Each roller of a pool robot consists of two halves that turn at different speeds, and even in opposite directions, on one fixed stainless axle of 12 mm. This part sits between them, keeps them apart and fills the gap, so that leaves and twigs don't wind round the axle. Measured from the middle of the axle, the halves present flat bush flanges, 20 mm across, at 18.3 mm to either side. The halves run on the pool floor at a radius of 41 mm, and this part must normally stay clear of it. Set down on a kerb, the robot may rest its full 103 N here. Water is the only lubricant. 20,000 a year.

It rubs on steel and on both roller halves, wet and never greased. Acetal runs well on steel; against the halves' bushes, which are acetal too, its wear has to be tested.

The band is 36 mm wide, which leaves 0.3 mm to each bush flange. Its radius is 40 mm at the middle, 1 mm less than that of the rollers, so it touches only ridges and kerbs.

A solid disc would sink and cool slowly. I mould a rim and a hub, joined by a 1.5 mm web at mid-width. Both sides are then open and drawn alike, and the mould parts on the web. The rim is 2.2 mm thick at its edges and 2.8 mm at the web.

The bore is 12.25 mm and parallel over the middle 7 mm only, and opens slightly towards both ends for draft. The full 103 N presses on it with 103 / (12 × 7) = 1.2 MPa. The band is free to turn on the axle.

CAD program (OpenSCAD, mm):

```openscad
// Centre band.

$fn = 180;

WALL = 2.5;
RIB = 1.5;
DRAFT = 1;
FINE = 0.7;  // draft on the hub's outside
SEAT = 7;  // length of a moulded seat that has no draft
AXLE_D = 12;
BAND_X = 18;
BAND_R = 40;

// How much a radius narrows by its draft over a height.
function taper(high, draft = DRAFT) = high * tan(draft);

// Section of the band from its middle plane up to one end.
module half_section() {
    bore_r = (AXLE_D + 0.25) / 2;
    hub_r = (AXLE_D + 5.5) / 2;
    mouth_r = (AXLE_D + 0.8) / 2;
    rim_r = BAND_R - WALL;

    polygon([
        [bore_r, 0],
        // rim
        [BAND_R, 0],
        [BAND_R - taper(BAND_X), BAND_X],
        [rim_r, BAND_X],
        [rim_r - taper(BAND_X - RIB / 2), RIB / 2],
        // hub
        [hub_r - taper(RIB / 2, FINE), RIB / 2],
        [hub_r - taper(BAND_X, FINE), BAND_X],
        // bore, with a parallel seat in the middle
        [mouth_r, BAND_X],
        [mouth_r - taper(BAND_X - SEAT / 2), SEAT / 2],
        [bore_r, SEAT / 2]
    ]);
}

module band() {
    rotate_extrude()
        union() {
            half_section();
            mirror([0, 1]) half_section();
        }
}

band();
```
